The job here is to close a small gearbox and carry the road wheel's shaft as near the wheel as possible. Work from the axle's centre on the case's rim: x rearward, y up, w outward.

The rim's outline is a 29.6 × 19.6 mm rectangle centred at x −5, with a bulge of 5.2 mm radius at (−5.6, 8.3). Its chamber is a slot of 8.33 mm radius from x −10 to 0, with a 3.73 mm radius at the bulge. Screws of 1.7 mm enter the case at (−17.5, 7.5) and (7.5, −7.5).

The shaft's journal is 3 mm across, between shoulders at w −0.15 and 4.55. A gear and a hub sit against these. The body's wall, w 2.8 to 4, has a 6.1 mm hole there. At (−10, 0) a 2 mm pin ends at w 0.6 and needs steadying; its gear ends at −0.7.

The tyre loads the shaft with 21 N at w 7.3. 3,000 a year, greased, dusty.

Because the tyre overhangs, the outer bearing should reach outward. A 6 mm boss carries a 3.1 mm bore from the rim to w 4.4, through the body's wall. The tyre's load then overhangs it by only 2.9 mm. The boss is 0.15 mm short of each shaft shoulder, which gives the end play and lets its faces take the thrust. A cone at its root stiffens it.

The lid is moulded in acetal, so the steel journal runs in it without a bush. The plate is 1.2 mm thick and follows the rim's outline.

A spigot 0.55 mm deep fits the chamber with about 0.06 mm all round. It centres the bearing on the axle, so the screws only have to clamp, and their holes can be an easy 2 mm. The spigot's edge is tapered to find its way in.

A blind 2.05 mm socket holds 1.1 mm of the pin's free end, and its boss leaves the gear 0.2 mm.

The part in CadQuery (millimetres):

```python
"""Left gear lid."""

import math
import cadquery as cq

MODULE = 0.5
SMALL = 10
LARGE = 30
CENTRES = MODULE * (SMALL + LARGE) / 2
MOTOR_ANGLE = 124
MOTOR_AT = (CENTRES * math.cos(math.radians(MOTOR_ANGLE)), CENTRES * math.sin(math.radians(MOTOR_ANGLE)))
CASE_R, CHAMBER_R, CASE_H, LID_T, SPIGOT = 9.8, 8.25, 9.2, 1.2, 0.55
LID_SCREWS = [(-CENTRES - 7.5, 7.5), (7.5, -7.5)]
BOSS_D, BOSS_END = 6, 13.6  # outer bearing of the shaft
PIN_W = 1.8
PIN_L = 8
RUN = 0.1
SHAFT_D = 2
JOURNAL_D = 3
SMALL_SCREW = 1.7


def pin(at, d, root, tip, draft=0):
    """A round boss or core pin along z, d across at its tip."""
    height = abs(tip - root)
    wide = d + 2 * height * math.tan(math.radians(draft))
    base = cq.Vector(*at, root)
    up = cq.Vector(0, 0, math.copysign(1, tip - root))
    if draft:
        return cq.Workplane(obj=cq.Solid.makeCone(wide / 2, d / 2, height, base, up))
    return cq.Workplane(obj=cq.Solid.makeCylinder(d / 2, height, base, up))


def bore(at, d, start, end):
    """A bore along z with a lead-in at its start."""
    lead_in = pin(at, d, start, start + math.copysign(0.3, end - start), 35)
    return pin(at, d, start, end).union(lead_in)


def chamber(top, bottom, grow=0, draft=0):
    """The chamber's outline as a solid, narrowing downwards by the draft."""
    inset = (top - bottom) * math.tan(math.radians(draft))
    r = CHAMBER_R + grow
    slot = cq.Workplane("XY", origin=(-CENTRES / 2, 0, top)).slot2D(CENTRES + 2 * r, 2 * r)
    if draft:
        end_r = r - inset
        slot = slot.workplane(offset=bottom - top).slot2D(CENTRES + 2 * end_r, 2 * end_r).loft()
    else:
        slot = slot.extrude(bottom - top)
    return slot.union(pin(MOTOR_AT, 2 * (3.65 + grow - inset), top, bottom, draft))


case = (
    cq.Workplane("XY", origin=(-CENTRES / 2, 0, 0))
    .rect(CENTRES + 2 * CASE_R, 2 * CASE_R)
    .extrude(LID_T)
    .edges("|Z")
    .fillet(2.2)
    .union(pin(MOTOR_AT, 2 * 5.2, 0, LID_T))
)

spigot = (
    chamber(0, -SPIGOT / 2, 0.02)
    .union(chamber(-SPIGOT / 2, -SPIGOT, 0.02, 30))
    .cut(chamber(0, -SPIGOT, -1))
)

lid = (
    case.union(spigot)
    .union(pin((0, 0), BOSS_D, LID_T, BOSS_END - CASE_H))
    .union(pin((0, 0), BOSS_D, LID_T, LID_T + 0.6, 45))
    .cut(bore((0, 0), JOURNAL_D + RUN, 0, BOSS_END - CASE_H))
)

# steadies the idler's pin
idler = (-CENTRES, 0)
lid = (
    lid.union(pin(idler, 3.8, 0, -0.5))
    .union(pin(idler, 3.8, LID_T, LID_T + 0.5, 30))
    .cut(bore(idler, SHAFT_D + RUN / 2, -0.5, PIN_W + PIN_L + 0.2 - CASE_H))
)

for at in LID_SCREWS:
    lid = lid.cut(pin(at, SMALL_SCREW + 0.3, 0, LID_T))

result = lid
```
